A tailstock quill must be locked by a small lever without being marked or pushed off line. This is the threaded half of the clamp; a plain half faces it from the lever's side.

Use the vertical plane through the quill's axis as datum. The quill is alloy steel 42CrMo4, 25.97 mm across. An 18 mm bore crosses the body 16.5 mm above the quill's axis and opens into the quill's bore; the body's side is 25 mm from the datum. The lever's M6 stud runs along the cross bore and ends 19 mm past the datum on our side. The other half stops 5 mm short of the datum. The two halves must never meet, even when worn.

The lever is pulled with about 3 Nm. 500 a year; it should need no tools or adjustment.

Three newton metres on an M6 stud pull with about 3/(0.2 x 0.006) = 2.5 kN. Steel would score the quill at that load, so the piece is brass C360, which also turns quickly and threads cleanly.

It is a plug 17.94 mm across, loose enough in its bore to slide and settle. A hollow of the quill's own radius is milled into its inner, lower corner. Drawn inwards, that seat wedges down on the quill over an area, not a line. The same seat stops the plug turning with the stud, so no key is needed.

It runs from 5 to 25 mm off the datum, ending flush with the body. The 10 mm left between the halves allows for wear. The stud engages 14 mm of thread, more than twice its diameter. Where the seat comes closest to the thread, 1.5 mm of brass remains.

CAD program (CadQuery, mm):

```python
"""Clamp nut. z runs outwards along the cross bore's axis, from 0 on the datum; x points down at the quill."""

import cadquery as cq

CENTRE = 65  # height of the quill's axis over the table
EDGE = 0.5  # broken edges and lead-ins
PLAY = 0.06  # running fits
TAIL_W = 50
QUILL_D = 26
QUILL_PLAY = 0.03
CLAMP_D = 18
CLAMP_Z = 81.5
CLAMP_GAP = 10

inner = cq.selectors.RadiusNthSelector(0)
outer = cq.selectors.RadiusNthSelector(-1)

piece = (
    cq.Workplane("XY", origin=(0, 0, CLAMP_GAP / 2))
    .circle(CLAMP_D / 2 - PLAY / 2)
    .circle(3)
    .extrude((TAIL_W - CLAMP_GAP) / 2)
    .faces("<Z").edges(outer).chamfer(0.3)
    .faces(">Z").edges(outer).chamfer(EDGE)
    .faces(">Z").edges(inner).chamfer(0.3)
)

quill = (
    cq.Workplane("XZ")
    .center(CLAMP_Z - CENTRE, 0)
    .circle((QUILL_D - QUILL_PLAY) / 2)
    .extrude(CLAMP_D, both=True)
)

result = piece.cut(quill)
```
